- Holds a robot vacuum's suction fan and joins it to the dust bin.
- Datum: fan axis where it meets the bin's rear face; y backwards, z up.
- Bin outlet: 64 wide, z −17 to 23. The filter's frame fills it up to z 22.7, and the gasket seals on that frame too. A foam gasket is squeezed to 2 mm between bin and duct.
- Fan: 123 g, inlet Ø28, front face at y 18. It sits in a rubber boot, 52.2 to 52.6 across, y 16 to 42.
- Exhaust duct: butts on at y 44 and is cemented; it expects a round end of Ø55.4.
- Chassis posts: tops at z −20, (±33.5, 24), for 2.9 mm screws from above.
- Room: z −29 to 29, but only up to z 25 as far back as y 6.5, under the seat of the robot's lid.
- With the bin out, no finger may reach the impeller, which turns at 55,000 rpm.
- Suction up to 15 kPa.
- 300,000 a year.

The air has to pass from a wide, low outlet to a round fan within 16 mm. A rectangular frame leads back from the gasket to a 2 mm plate, and behind the plate a round barrel takes the fan. ABS serves, as loads are small and the exhaust duct can be cemented on.

The barrel's bore widens from 52 mm at the plate to 52.6 mm at the rear, as the boot does, so the boot is lightly squeezed all along and keeps vibration from the chassis. Its outside tapers from 56 to 55.4 mm at the rear, which is draft and also the joint's size.

Three rings of slots in the plate form the guard. They are 3.5 mm wide, too narrow for a finger, and leave about 500 mm² for air, against 616 mm² at the fan's inlet.

Two feet rest on the chassis posts. Their screw slots are open to the rear, so the mould opens along the fan's axis without a slide. The plate is 57 mm high, with 0.5 mm to spare above and below.

The part in FreeCAD (millimetres):

```python
"""Fan duct. The brief's datum lies at (0, 66, 50) here; y runs backwards and z up, as in the brief."""

import math
import FreeCAD as App
import Part
from FreeCAD import Vector

WALL = 2
DRAFT = 0.6
CLEAR = 3.2
COVE = WALL / 2
BIN_Y = (-10, 27.5, 66)
BIN_Z = (23, 56, 73)
FILTER_X = 32
FILTER_Z = 33
FAN_Z, FAN_D, FAN_Y, FAN_POSTS, FAN_POST_TOP = 50, 48, (84, 130), [(33.5, 90), (-33.5, 90)], 30


def taper(length):
    """What the draft adds to a side over a length."""
    return length * math.tan(math.radians(DRAFT))


def rect(x0, x1, z0, z1, r, y, grow=0):
    """A rounded rectangle, as a wire on the level y."""
    x0, x1, z0, z1, r = x0 - grow, x1 + grow, z0 - grow, z1 + grow, r + grow
    corners = [(x1 - r, z1 - r, 0), (x0 + r, z1 - r, 90), (x0 + r, z0 + r, 180), (x1 - r, z0 + r, 270)]
    arcs = [Part.makeCircle(r, Vector(x, z, -y), Vector(0, 0, 1), a, a + 90) for x, z, a in corners]
    edges = []
    for arc, following in zip(arcs, arcs[1:] + arcs[:1]):
        start = arc.valueAt(arc.LastParameter)
        end = following.valueAt(following.FirstParameter)
        edges += [arc, Part.makeLine(start, end)]
    wire = Part.Wire(edges)
    wire.rotate(Vector(0, 0, 0), Vector(1, 0, 0), 90)
    return wire


def forked_foot(x, z, half, slot, root, screw):
    """A foot that lies on the level z and is open towards its tip, so that it leaves the mould without a slide."""
    tip, lean = screw + half, taper(half + slot / 2)
    grow = taper(tip - root)
    foot = Part.makeWedge(
        x - half - grow, root, z + lean - grow, z + lean, x - half,
        x + half + grow, tip, z + WALL - lean + grow, z + WALL - lean, x + half)
    bottom = screw - slot / 2
    grow = taper(tip - bottom)
    opening = Part.makeWedge(
        x - slot / 2, bottom, z - 1, z - 1, x - slot / 2 - grow,
        x + slot / 2, tip, z + WALL + 1, z + WALL + 1, x + slot / 2 + grow)
    return foot.cut(opening)


def inside_corners(part, y):
    """The sharp inside edges of the moulding on the level y, without the rim of the plate."""
    return [e for e in part.Edges
            if abs(e.CenterOfMass.y - y) < 0.001
            and abs(e.CenterOfMass.x) < 39
            and abs(e.CenterOfMass.z - FAN_Z) < 25]


def mouth(y, grow=0):
    return rect(-FILTER_X, FILTER_X, FILTER_Z, BIN_Z[2] - 1, 3, y, grow)


def outline(y, grow=0):
    return rect(-38, 38, FAN_Z - 28.5, FAN_Z + 28.5, 10, y, grow)


front, plate = BIN_Y[2] + 2, FAN_Y[0] - 4
back = plate + WALL

duct = Part.Face(outline(plate, WALL)).extrude(Vector(0, WALL, 0))

root = plate + 1
grow = taper(root - front)
collar = Part.makeLoft([mouth(front, 1), mouth(root, 1 + grow)], True, True)
collar = collar.cut(Part.makeLoft([mouth(front, -1.2), mouth(root, -1.2 - grow)], True, True))

length = plate + 30 - back
at, along = Vector(0, back, FAN_Z), Vector(0, 1, 0)
r_out, r_in = FAN_D / 2 + 4, FAN_D / 2 + 2
ring = Part.makeCone(r_out, r_out - taper(length), length, at, along)
ring = ring.cut(Part.makeCone(r_in, r_in + taper(length), length, at, along))

feet = [forked_foot(x, FAN_POST_TOP, 4, CLEAR, root, y) for x, y in FAN_POSTS]
duct = duct.multiFuse([collar, ring] + feet).removeSplitter()

duct = duct.makeFillet(COVE, inside_corners(duct, plate))
duct = duct.makeChamfer(COVE, inside_corners(duct, back))
duct = duct.common(Part.Face(outline(front)).extrude(Vector(0, plate + 30 - front, 0)))

grille = []
for d in (12, 21.4, 30.8):
    for a in range(0, 360, 90):
        slot = Part.makeCylinder(d / 2, WALL + COVE, Vector(0, 0, 0), Vector(0, 0, 1), 90 - 300 / d)
        slot = slot.cut(Part.makeCylinder((d - 7) / 2, WALL + COVE))
        slot.rotate(Vector(0, 0, 0), Vector(0, 0, 1), a + 150 / d)
        slot.rotate(Vector(0, 0, 0), Vector(1, 0, 0), 90)
        slot.translate(at)
        grille.append(slot)
duct = duct.cut(grille)  # slots of 3.5 keep fingers from the impeller while the bin is out

result = duct.removeSplitter()
Part.show(result)
```
